Robot elbow housing, 150 a year. Origin on the elbow axis (y); the forearm's roll axis runs along x at z = 165.

- Elbow reducer, face y = −70: spigot 133 × 22, flange 159, sixteen M6 on 146. These must bear 15.6 N m.
- Motor plate, y = 2: 164 square, spigot 110, M8 on a 130 square.
- Roll reducer, face x = 292: spigot 120 × 22, flange 142, twelve M5 on 132; its output flange starts at x = 321.
- Roll drive tube: bearing 52 × 7 at x = 96, seal behind it.
- Roll motor, face x = 88, at y = 53, z = 190: spigot 50, M5 on 70. It drives a 75 mm gear at x = 113 to 125; keep the grease to about 1 l.
- Facing back: stop buffer M8 (25, −124, 112), hose clip M6 (89, −116, 178), cable bracket M5 (88, −56, 176 and 206). Bracket foot M5 (−49 and −27, −52, 102), facing up.
- Mastering gauges: reamed holes 6 × 10 at (−91, −55, 0), facing back, and (308, 101, 165), facing +y. Each gear room takes an M6 grease nipple and an M6 vent, the roll's also an M10 × 1 drain.

Elbow torque 1,210 N m in a brake stop. Each kilogram loads the shoulder. Splashes.

Low weight and a shape with two crossing bores point to cored sand casting in A356, heat-treated to T6 before machining.

A barrel 192 mm across with a 9 mm wall surrounds the roll axis. Behind its rear wall it opens into a trough, where the roll motor lies. Below, a box carries the elbow drive. Each motor's pilot lies behind its reducer's or beside its bearing, so that related bores can share a clamping.

Gears and drive tube run in a close inner case and tunnel with 7 mm walls. The rest of the barrel needs no grease.

Cast aluminium would not bear 15.6 N m on M6 threads. The reducer's sixteen holes are therefore tapped M8 × 1, 18 mm deep, for steel bushes. At about 13 kN each, the screws hold 16 × 13 × 0.12 × 73 = 1,820 N m by friction, against 1,210.

Cast bosses carry buffer and clip; the bracket sits on the rear wall and the trough's floor.

A closed trough would collect splashes. When the forearm dips 19° or more, they would stand 57 mm deep against the rear wall, above the lower edge of the roll seal. A 10 mm hole through the trough's floor at x = 78, y = 45, drilled from below, lets them out beside the elbow motor. It lies close to the wall, so that up to a dip of 80° what stays behind is below the seal; steeper, at most 4 mm stand over the seal's edge, and the rest runs off past the wall's open top. The two core holes, 36 mm wide, in the barrel's −y side would let about 0.9 l into the hollow; a rubber plug, glued in after painting, closes each.

The model, in CadQuery:

```python
"""Elbow housing."""

import math
import cadquery as cq

ELBOW_OFFSET = 165
AXES = {"+X": cq.Vector(1, 0, 0), "-X": cq.Vector(-1, 0, 0), "+Y": cq.Vector(0, 1, 0), "-Y": cq.Vector(0, -1, 0), "+Z": cq.Vector(0, 0, 1), "-Z": cq.Vector(0, 0, -1)}
PITCH = {3: 0.5, 4: 0.7, 5: 0.8, 6: 1, 8: 1.25, 10: 1.5, 12: 1.75, 16: 2, 20: 2.5}
DRAFT = 1.5
STOCK = 3
LEAD = 0.5
ZERO_D, ZERO_DEPTH = 6, 10  # each axis is mastered by a gauge whose pins enter a reamed hole on either side of the joint
PORT_D, PORT_PITCH = 10, 1  # the gear rooms' drains


class Holes:
    def __init__(self, axis, points, d, depth, kind="drill", pitch=None):
        self.axis, self.points, self.d, self.depth, self.kind, self.pitch = axis, points, d, depth, kind, pitch


def facing(axis, at=(0, 0, 0)):
    """The plane through a point that looks along an axis."""
    x_dir = (0, 1, 0) if axis in ("+X", "-X") else (1, 0, 0) if axis in AXES else (0, 0, 1)
    return cq.Plane(at, x_dir, AXES.get(axis, axis))


def ring(axis, at, circle, count, start=None):
    """A bolt circle; unless told otherwise it straddles both centre lines."""
    first = 180 / count if start is None else start
    angles = [math.radians(first + k * 360 / count) for k in range(count)]
    return [facing(axis, at).toWorldCoords((circle / 2 * math.cos(a), circle / 2 * math.sin(a), 0)) for a in angles]


def row(middle, pitch, count):
    return [middle + (k - (count - 1) / 2) * pitch for k in range(count)]


def both(size):
    return (-size, size)


def bore(axis, floor, d, height, lead=LEAD):
    return axis, floor, d, d, d / 2, height, lead


def lead_in(axis, mouth, d):
    """The chamfer on a bore that is cut from its other end."""
    return bore(axis, cq.Vector(mouth) - AXES[axis] * 3, d, 3)


def recess(axis, floor, w, height, h=None, r=None):
    return axis, floor, w, h or w, r or w / 2, height, 0


def faced(axis, floor, w, height=6):
    """An open round face."""
    return recess(axis, floor, w, height)


def zero_hole(axis, at):
    return Holes(axis, [at], ZERO_D, ZERO_DEPTH, "ream")


def tap_drill(holes):
    return round(holes.d - (holes.pitch or PITCH[holes.d]) + 1e-6, 1)


def drilled_depth(holes):
    return holes.depth + (2 * (holes.pitch or PITCH[holes.d]) if holes.kind == "tap" else 0)


class Reducer:
    def __init__(self, flange_d, circle, count, screw, body_d, spigot):
        self.flange_d, self.circle, self.count = flange_d, circle, count
        self.screw, self.body_d, self.spigot = screw, body_d, spigot


SERVO_PILOT_D, SERVO_CIRCLE, SERVO_SCREW = 50, 70, 5
ELBOW_UNIT = Reducer(159, 146, 16, 6, 133, 22)
ROLL_UNIT = Reducer(142, 132, 12, 5, 120, 22)
BEARINGS = {"6808": (40, 52, 7)}
ROLL_PINION = (1.5, 30)  # module, teeth
ROLL_GEAR = (1.5, 48)


def pitch_r(gear):
    module, teeth = gear
    return module * teeth / 2


def case_ring(unit, axis, at):
    return ring(axis, at, unit.circle, unit.count)


AXIS_BUFFER_D, AXIS_BUFFER_L, AXIS_BUFFER_STUD = 40, 25, (8, 10)  # on the stops of waist, shoulder and elbow
CLIP_PAD = 24
ELBOW_UNIT_Y = -70
ELBOW_PLATE_Y = 2
ELBOW_PILOT = 110
ARM_DOGS = [(-152, (0, -4, 102), (-70, -2, 100), (-172, 0, 26)), (-124, (0, 633, 694), (-60, 635, 692), (-114, 640, 659))]
ELBOW_DOG_R = 112
BARREL_R, BARREL_WALL, BARREL_X, REAR_WALL = 96, 9, (88, 320), 18
ELBOW_BOX = 92
ELBOW_PLATE = 164
ELBOW_PLATE_SCREWS = 130
TROUGH_Z = 92
TROUGH_TAIL = -98
ROLL_UNIT_X = 292
ROLL_MOTOR_TILT = 25
ROLL_CENTRES = pitch_r(ROLL_PINION) + pitch_r(ROLL_GEAR)
ROLL_MOTOR_AT = cq.Vector(BARREL_X[0], ROLL_CENTRES * math.cos(math.radians(ROLL_MOTOR_TILT)), ELBOW_OFFSET + ROLL_CENTRES * math.sin(math.radians(ROLL_MOTOR_TILT)))
ROLL_ZERO_X, ROLL_ZERO_Y = 308, 101
ELBOW_PADS = [(48, 152, 110), (240, 314, 116)]  # from, to, height over the roll axis
INSERT_D = 8
GEAR_CASE_R, GEAR_CASE_END, TUNNEL_R, TUNNEL_END, GEAR_CASE_WALL = (50, 28), 136, 41, 250, 7  # the roll's grease room: round gear and pinion, then round the drive tube
ROLL_PORT_X, ROLL_PORT_PITCH, BARREL_PRINTS, BARREL_PRINT_D = 253, 36, (150, 210), 36
ELBOW_CLIP, TROUGH_LUG, TROUGH_FLOOR = (89, -116, 178), (-7, 92, 116), TROUGH_Z + 10
BRACKET_Y = -36
BRACKET_ROOT_Z = (160, 222)
BRACKET_LEG_X = (-58, -18)


def placed(part, plane):
    """A part made at the origin, moved to a plane."""
    return cq.Workplane(obj=part.val().moved(cq.Location(plane)))


def rod(axis, at, d, length):
    """A cylinder that starts at a point."""
    return cq.Workplane(facing(axis, at)).circle(d / 2).extrude(length)


def block(x, y, z):
    """A block between two sizes on each axis."""
    return cq.Workplane().box(*(max(s) - min(s) for s in (x, y, z)), centered=False).translate((min(x), min(y), min(z)))


def outline(corners):
    """A sketch through (u, v) or (u, v, corner radius)."""
    points = [c[:2] for c in corners]
    sketch = cq.Sketch().polygon([*points, points[0]])
    for u, v, r in (c for c in corners if len(c) > 2):
        sketch = sketch.reset().vertices(cq.selectors.NearestToPointSelector((u, v, 0))).fillet(r)
    return sketch.reset()


def spun(corners):
    return cq.Workplane("XZ").placeSketch(outline(corners)).revolve(360, (0, 0, 0), (0, 1, 0))


def sweep_round(corners, axis="+Z", at=(0, 0, 0)):
    """Revolves a half section with corner radii."""
    return placed(spun(corners), facing(axis, at))


def corners_of(u, v, r):
    return [(u[0], v[0], r), (u[1], v[0], r), (u[1], v[1], r), (u[0], v[1], r)]


def tapered(corners, plane, reach, edge, draft=DRAFT):
    """A boss that narrows away from a plane, with round corners and a round edge."""
    solid = cq.Workplane().polyline([c[:2] for c in corners]).close().extrude(reach, taper=draft)
    for u, v, r in (c for c in corners if len(c) > 2):
        solid = solid.edges(cq.selectors.NearestToPointSelector((u, v, reach / 2))).fillet(r)
    solid = solid.faces(">Z" if reach > 0 else "<Z").edges().fillet(edge)
    return placed(solid, plane)


def drafted(corners, parting, back, front, edge):
    """A body that narrows both ways from the parting."""
    return tapered(corners, parting, -back, edge).union(tapered(corners, parting, front, edge))


def buffer_seat(tip, out, parting):
    """A buffer on the side of a boss that is drawn along -y: its tapped hole, and the ends of that side on the parting."""
    at, lean = tip - out * AXIS_BUFFER_L, cq.Vector(0, -math.tan(math.radians(DRAFT)), 0)
    root, side = at + out * ((at.y - parting) * lean.y), out.cross(cq.Vector(0, 1, 0)) * (AXIS_BUFFER_D / 2 + 6)
    return Holes((out + lean).toTuple(), [at], AXIS_BUFFER_STUD[0], AXIS_BUFFER_STUD[1] + 2, "tap"), [root - side, root + side]


def drill(body, *groups):
    """Threads are plain, at their major diameter; a blind one is drilled two pitches deeper. A blind reamed hole ends in the drill's point."""
    tools = []
    for g in groups:
        steps = [(g.d / 2, -g.depth)]
        if g.kind == "tap":
            steps += [(tap_drill(g) / 2, -g.depth), (tap_drill(g) / 2, -drilled_depth(g))]
        tool = spun([(0, 0), (g.d / 2, 0), *steps, (0, steps[-1][1] - 0.3 * g.d * (g.kind == "ream"))])
        tools += [placed(tool, facing(g.axis, p)).val() for p in g.points]
    return body.cut(cq.Workplane().newObject(tools))


def machine(body, *seats):
    tools = []
    for axis, floor, w, h, r, height, lead in seats:
        if r == w / 2 == h / 2:
            mouth = [(r, height - lead), (r + lead, height)] if lead else [(r, height)]
            tool = spun([(0, 0), (r, 0), *mouth, (0, height)])
        else:
            tool = cq.Workplane().rect(w, h).extrude(height).edges("|Z").fillet(r)
        tools.append(placed(tool, facing(axis, floor)).val())
    return body.cut(cq.Workplane().newObject(tools))


ROLL_AT = lambda x: (x, 0, ELBOW_OFFSET)
ELBOW_SEATS = [faced("+X", ROLL_AT(BARREL_X[1]), 2 * BARREL_R + 6),
               recess("+X", ROLL_AT(ROLL_UNIT_X), ROLL_UNIT.flange_d + 4, BARREL_X[1] - ROLL_UNIT_X),
               bore("+X", ROLL_AT(ROLL_UNIT_X - 24), ROLL_UNIT.body_d, 24),
               recess("-X", ROLL_MOTOR_AT, 90, 3),
               recess("-X", (BARREL_X[0], BRACKET_Y - 15, sum(BRACKET_ROOT_Z) / 2), 44, 3, 78, 11),
               recess("-X", ELBOW_CLIP, CLIP_PAD + 6, STOCK + 1),
               recess("-X", ROLL_AT(BARREL_X[0]), 62, 3),
               bore("-X", ROLL_MOTOR_AT + cq.Vector(REAR_WALL + 1, 0, 0), SERVO_PILOT_D, REAR_WALL + 1),
               bore("-X", ROLL_AT(BARREL_X[0] + REAR_WALL + 1), BEARINGS["6808"][1], REAR_WALL + 1),  # also for the seal
               recess("+Y", (0, ELBOW_PLATE_Y, 0), ELBOW_PLATE + 4, 8, ELBOW_PLATE + 4, 22),
               lead_in("+Y", (0, ELBOW_PLATE_Y, 0), ELBOW_PILOT),
               recess("-Y", (0, ELBOW_UNIT_Y, 0), ELBOW_UNIT.flange_d + 8, 5),
               bore("-Y", (0, ELBOW_UNIT_Y + ELBOW_UNIT.spigot + 2, 0), ELBOW_UNIT.body_d, ELBOW_UNIT.spigot + 2, 1),
               # the motor plate's pilot is cut through the reducer's, in the same clamping
               bore("-Y", (0, ELBOW_PLATE_Y + 1, 0), ELBOW_PILOT, 17, 0)]
ROLL_CASE_TAPS = Holes("+X", case_ring(ROLL_UNIT, "+X", ROLL_AT(ROLL_UNIT_X)), ROLL_UNIT.screw, 15, "tap")
ROLL_MOTOR_TAPS = Holes("-X", ring("-X", ROLL_MOTOR_AT, SERVO_CIRCLE, 4, 45 - ROLL_MOTOR_TILT), SERVO_SCREW, 11, "tap")
BRACKET_TAPS = Holes("-X", [(BARREL_X[0], BRACKET_Y - 20, z) for z in row(sum(BRACKET_ROOT_Z) / 2, 30, 2)], 5, 11, "tap")
BRACKET_FOOT_TAPS = Holes("+Z", [(x, BRACKET_Y - 16, TROUGH_FLOOR) for x in row(sum(BRACKET_LEG_X) / 2, 22, 2)], 5, 11, "tap")
ELBOW_CLIP_TAP = Holes("-X", [ELBOW_CLIP], 6, 12, "tap")
ELBOW_PLATE_TAPS = Holes("+Y", [(x, ELBOW_PLATE_Y, z) for x in both(ELBOW_PLATE_SCREWS / 2) for z in both(ELBOW_PLATE_SCREWS / 2)], 8, 18, "tap")
ELBOW_CASE_TAPS = Holes("-Y", case_ring(ELBOW_UNIT, "-Y", (0, ELBOW_UNIT_Y, 0)), INSERT_D, 18, "tap", PITCH[ELBOW_UNIT.screw])
ROLL_NIPPLE = Holes("-X", [(BARREL_X[0], 0, ELBOW_OFFSET + GEAR_CASE_R[0] - 5)], 6, REAR_WALL, "tap through")
ROLL_VENT = Holes("-Y", [(ROLL_PORT_X, 4 - BARREL_R, ELBOW_OFFSET + ROLL_PORT_PITCH / 2)], 6, 10, "tap")
ROLL_DRAIN = Holes("-Y", [(ROLL_PORT_X, 4 - BARREL_R, ELBOW_OFFSET - ROLL_PORT_PITCH / 2)], PORT_D, 10, "tap", PORT_PITCH)
ROLL_PORTS = [ROLL_VENT, ROLL_DRAIN, *[Holes(g.axis, g.points, d, BARREL_R - TUNNEL_R) for g, d in ((ROLL_VENT, 4.5), (ROLL_DRAIN, 8))]]
ELBOW_GREASE = Holes("-X", [(-ELBOW_BOX + 2, -30, z) for z in both(25)], 6, 8, "tap")
TROUGH_DRAIN = Holes("-Z", [(BARREL_X[0] - 10, 45, TROUGH_Z)], 10, TROUGH_FLOOR - TROUGH_Z + 1)  # lets splashes out before they reach the roll seal
ELBOW_SEATS += [recess(g.axis, q, d, high) for g, d, high in ((ROLL_NIPPLE, 14, 3), (ROLL_VENT, 14, 5), (ROLL_DRAIN, 18, 5), (ELBOW_GREASE, 14, 3)) for q in g.points]
ELBOW_HOLES = [ROLL_CASE_TAPS, ROLL_MOTOR_TAPS, BRACKET_TAPS, ELBOW_CLIP_TAP, ELBOW_PLATE_TAPS, ELBOW_CASE_TAPS, ROLL_NIPPLE, ELBOW_GREASE, Holes("-X", ELBOW_GREASE.points, 4, 36)]
ELBOW_STOP_TAP, ELBOW_STOP_SIDE = buffer_seat(cq.Vector(0, ARM_DOGS[1][0], ELBOW_DOG_R), AXES["-X"], 0)
ELBOW_JIGGED = [ELBOW_STOP_TAP, BRACKET_FOOT_TAPS, TROUGH_DRAIN, *ROLL_PORTS, zero_hole("-X", (-ELBOW_BOX + 1, -55, 0)), zero_hole("+Y", (ROLL_ZERO_X, ROLL_ZERO_Y, ELBOW_OFFSET))]
TROUGH_EDGE = [(BARREL_X[0] - 2, ELBOW_OFFSET - 6), (TROUGH_TAIL + 22, TROUGH_Z + 11)]


def elbow_outside():
    """The barrel is moulded whole to the tail; the core cuts its rear part down to a trough."""
    side = facing("-Y")
    p = sweep_round([(0, TROUGH_TAIL - 3), (BARREL_R, TROUGH_TAIL), (BARREL_R + 1, BARREL_X[0]), (BARREL_R - 1, BARREL_X[1] + 2), (0, BARREL_X[1] + 5.5)], "+X", ROLL_AT(0))
    # flat under the trough
    p = p.cut(
        cq.Workplane("YZ", origin=(-120, 0, 0))
        .polyline([(-120, 40), (120, 40), (120, TROUGH_Z + 3), (0, TROUGH_Z), (-120, TROUGH_Z + 3)])
        .close()
        .extrude(120 + BARREL_X[0] - 2)
    )
    p = p.union(drafted([(-ELBOW_BOX, -ELBOW_BOX + 2, 28), (ELBOW_BOX, -ELBOW_BOX + 2, 28), (ELBOW_BOX + 20, 104, 5), (-ELBOW_BOX, 104, 5)], side, ELBOW_PLATE_Y + 6, -ELBOW_UNIT_Y + STOCK, 2))
    for x0, x1, high in ELBOW_PADS:
        p = p.union(drafted(corners_of((x0, x1), (ELBOW_OFFSET + BARREL_R - 8, ELBOW_OFFSET + high), 3), side, 26, 26, 2.5))
    p = p.union(tapered(corners_of((146, 202), (ELBOW_OFFSET - 26, ELBOW_OFFSET + 6), 5), facing("-Y", (0, BARREL_R - 6, 0)), -11, 2, 10))
    p = p.union(tapered(corners_of(row(ROLL_ZERO_X, 20, 2), (ELBOW_OFFSET - 9, ELBOW_OFFSET + 26), 3), facing("-Y", (0, BARREL_R - 10, 0)), BARREL_R - 10 - ROLL_ZERO_Y, 1.5))
    p = p.union(drafted([(ELBOW_BOX - 4, -6), (ELBOW_BOX + 26, 38), (ELBOW_BOX + 58, 72), (ELBOW_BOX + 58, 100), (ELBOW_BOX - 4, 100)], side, ELBOW_PLATE_Y + 4, 12, 2))  # web under the barrel
    low, high = sorted(ELBOW_STOP_SIDE, key=lambda q: q.z)  # the boss of the upper stop
    p = p.union(tapered(corners_of((low.x, low.x + 48), (low.z, high.z), 4), side, AXIS_BUFFER_D / 2 + 4 - ARM_DOGS[1][0], 2))
    x, y, z = ELBOW_CLIP  # the lug for the harness's last clip
    p = p.union(tapered(corners_of((x - 5, x + 23), row(z, CLIP_PAD, 2), 4), side, CLIP_PAD / 2 + 2 - y, 2))
    x, y, z = TROUGH_LUG
    return p.union(tapered(corners_of(row(x, 22, 2), row(z, 18, 2), 4), facing("-Y", (0, y - 22, 0)), -22, 2))


def gear_case(end, grow=0):
    """The room round the roll's gear and pinion, from the rear wall."""
    a, b = (r + grow for r in GEAR_CASE_R)
    u = (a - b) / ROLL_CENTRES
    v = math.sqrt(1 - u**2)
    rear = BARREL_X[0] + REAR_WALL
    return (
        cq.Workplane(facing("+X", ROLL_AT(rear)).rotated((0, 0, ROLL_MOTOR_TILT)))
        .moveTo(u * a, v * a)
        .lineTo(ROLL_CENTRES + u * b, v * b)
        .threePointArc((ROLL_CENTRES + b, 0), (ROLL_CENTRES + u * b, -v * b))
        .lineTo(u * a, -v * a)
        .threePointArc((-a, 0), (u * a, v * a))
        .close()
        .extrude(end - rear)
    )


def elbow_cores():
    """The trough with the roll's grease room; the dry hollow round that, whose halves are glued round it and lie on two prints."""
    inner, rear, front, spigot = BARREL_R - BARREL_WALL, BARREL_X[0] + REAR_WALL, ROLL_UNIT_X + STOCK, ROLL_UNIT.body_d / 2 - STOCK

    trough = rod("+X", ROLL_AT(TROUGH_TAIL - 30), 2 * inner, BARREL_X[0] - 2 - TROUGH_TAIL + 30)
    trough = trough.cut(block((-200, 100), both(100), (0, TROUGH_FLOOR)))
    (x0, z0), (x1, z1) = TROUGH_EDGE
    high = ELBOW_OFFSET + BARREL_R
    trough = trough.union(
        cq.Workplane("XZ")
        .polyline([(x0, z0), (x1, z1), (TROUGH_TAIL - 30, z1), (TROUGH_TAIL - 30, high + 20), (ELBOW_PADS[0][0] - 1, high + 20), (ELBOW_PADS[0][0] - 1, high - 9), (x0, high - 9)])
        .close()
        .extrude(BARREL_R + 15, both=True)
    )
    for way in (1, -1):
        trough = trough.union(block((ELBOW_PADS[0][0] - 2, x0), (way * 27, way * (BARREL_R + 15)), (high - 10, high + 20)))
    # the cone at the rear wall stays as the roll bearing's lead-in
    trough = trough.union(sweep_round([(0, 80), (21, 80), (21, rear - 7), (28, rear), (TUNNEL_R, rear), (TUNNEL_R, TUNNEL_END, 10), (spigot, TUNNEL_END + 14), (spigot, front),
                                       (ROLL_UNIT.flange_d / 2 - 1, front), (ROLL_UNIT.flange_d / 2 - 1, BARREL_X[1] + 45), (0, BARREL_X[1] + 45)], "+X", ROLL_AT(0)))
    trough = trough.union(gear_case(GEAR_CASE_END))

    tunnel, wall = TUNNEL_R + GEAR_CASE_WALL, GEAR_CASE_END + GEAR_CASE_WALL
    hollow = sweep_round([(tunnel, rear), (inner, rear, 4), (inner, TUNNEL_END + 12, 8), (spigot + 9, TUNNEL_END + 12, 4), (tunnel, TUNNEL_END - 4, 10)], "+X", ROLL_AT(0))
    hollow = hollow.cut(gear_case(wall, GEAR_CASE_WALL))
    hollow = hollow.cut(block((rear, wall), (35, inner), row(ELBOW_OFFSET, 2 * inner, 2)))
    hollow = hollow.cut(block((ROLL_PORT_X - 11, front), (-inner, 0), row(ELBOW_OFFSET, ROLL_PORT_PITCH + 22, 2)))  # metal round the ports
    for x in BARREL_PRINTS:  # rubber plugs close these holes after painting
        hollow = hollow.union(rod("-Y", (x, 10 - inner, ELBOW_OFFSET), BARREL_PRINT_D, 50))

    wide = ELBOW_UNIT.body_d / 2 - STOCK
    well = sweep_round([(0, ELBOW_UNIT_Y - 30), (wide - 0.8, ELBOW_UNIT_Y - 30), (wide, ELBOW_UNIT_Y), (wide + 2, -14, 6), (52, -12), (51, 35), (0, 35)], "+Y")
    return trough, hollow, well


p = elbow_outside()
for core in elbow_cores():
    p = p.cut(core)
p = machine(p, *ELBOW_SEATS)
p = drill(p, *ELBOW_HOLES, *ELBOW_JIGGED)

result = p
```
